On a robot's link arm, a balancing cylinder pulls on a cast lug through a forked clevis. One pin joins the two.
- Datum: the middle of the lug.
- Lug: ductile iron, 48.6 thick, reamed 25. The pin must not turn in it.
- Clevis: two cheeks from 29 to 59 either side of the middle, each with a roller bearing 25 × 47 × 30 flush in its eye. The inner rings must not turn on the pin or creep off it.
- The pin goes in from one side through the empty eyes; the bearings follow from both ends.
- Load: up to 34.5 kN, pulsing with each lift, while the clevis swings.
- Hosed hall.
- 400 a year.

Bending rules here, not shear. Each bearing pulls with 17.25 kN, 44 from the middle, and the lug's face is at 24.3. That gives 17.25 × 19.7 = 340 N m, and on a 25 mm pin 340,000 / 1,534 = 222 MPa. Shear is only 35. Hardened 42CrMo4 stands that bending as a pulsing load.

The whole length is ground to 25.012, so the same diameter presses into both inner rings and, if its hole is right, into the lug. An ordinary H7 hole may come out at 25.021, and the pin would then be 0.009 loose and could turn. So the lug must be reamed to M7, 24.979 to 25.000, which grips the pin by 0.012 to 0.033. One size also lets it be ground centreless.

Beyond the bearings there is a groove for a standard 25 mm circlip at each end, 118.4 apart over bearings that span 118, so the clips go in without force. The grooves lie outside the loaded length, where they don't weaken it. Another 4 mm of pin backs up each groove, with a 1 mm chamfer to start the press fit, for 129 overall. It is blackened, but that holds off rust only while it is oiled, and hosing washes the oil away. So the pin's ends and the bare 4.7 mm on each side of the lug, where it bends most, must be coated with protective wax at assembly, and again at each service.

CAD program (CadQuery, mm):

```python
"""Clevis pin."""

import cadquery as cq

PLAY = 0.04  # comes off the jaw and knee pins, not off this one
K5 = 0.012  # this pin's oversize, for its press fits in the lug and the roller bearings
PIVOT_D = 25
CLEVIS_W = 118
TONG_BLOCK = (180, 160)
TONG_PLATE_T, JAW_T = 8, 10
JAW_SPAN = 139
JAW_PIN_D = 20
KNEE_PIN_D = 16
PIN = {"clevis": (PIVOT_D, CLEVIS_W + 0.4), "jaw": (JAW_PIN_D, TONG_BLOCK[1] + 2 * TONG_PLATE_T + 0.2), "knee": (KNEE_PIN_D, JAW_SPAN + 2 * JAW_T + 0.2)}  # diameter, grip
CIRCLIP = {  # DIN 471: groove and its width, thickness, back, lugs' height and width, plier holes, gap
    25: (23.9, 1.3, 1.2, 3, 4.4, 4, 2, 4.2), 20: (19, 1.3, 1.2, 2.6, 4, 4, 2, 3.6), 16: (15.2, 1.1, 1, 2.2, 3.7, 3.4, 1.7, 3),
}
PIN_TIP = 4


def turned(profile):
    """Revolves corners (radius, z) about the Z axis."""
    return cq.Workplane("XZ").polyline(profile).close().revolve(360, (0, 0, 0), (0, 1, 0))


def solid_of(profile):
    return [(0, profile[0][1]), *profile, (0, profile[-1][1])]


def pin_diameter(name):
    return PIN[name][0] + (K5 if name == "clevis" else -PLAY)


name = "clevis"

d, grip = PIN[name]
r, (groove, width, *_) = pin_diameter(name) / 2, CIRCLIP[d]
z, end = grip / 2, grip / 2 + width + PIN_TIP
tip = [(r, z), (groove / 2, z), (groove / 2, z + width), (r, z + width), (r, end - 1), (r - 1, end)]

result = turned(solid_of([(radius, -at) for radius, at in tip[::-1]] + tip))
```
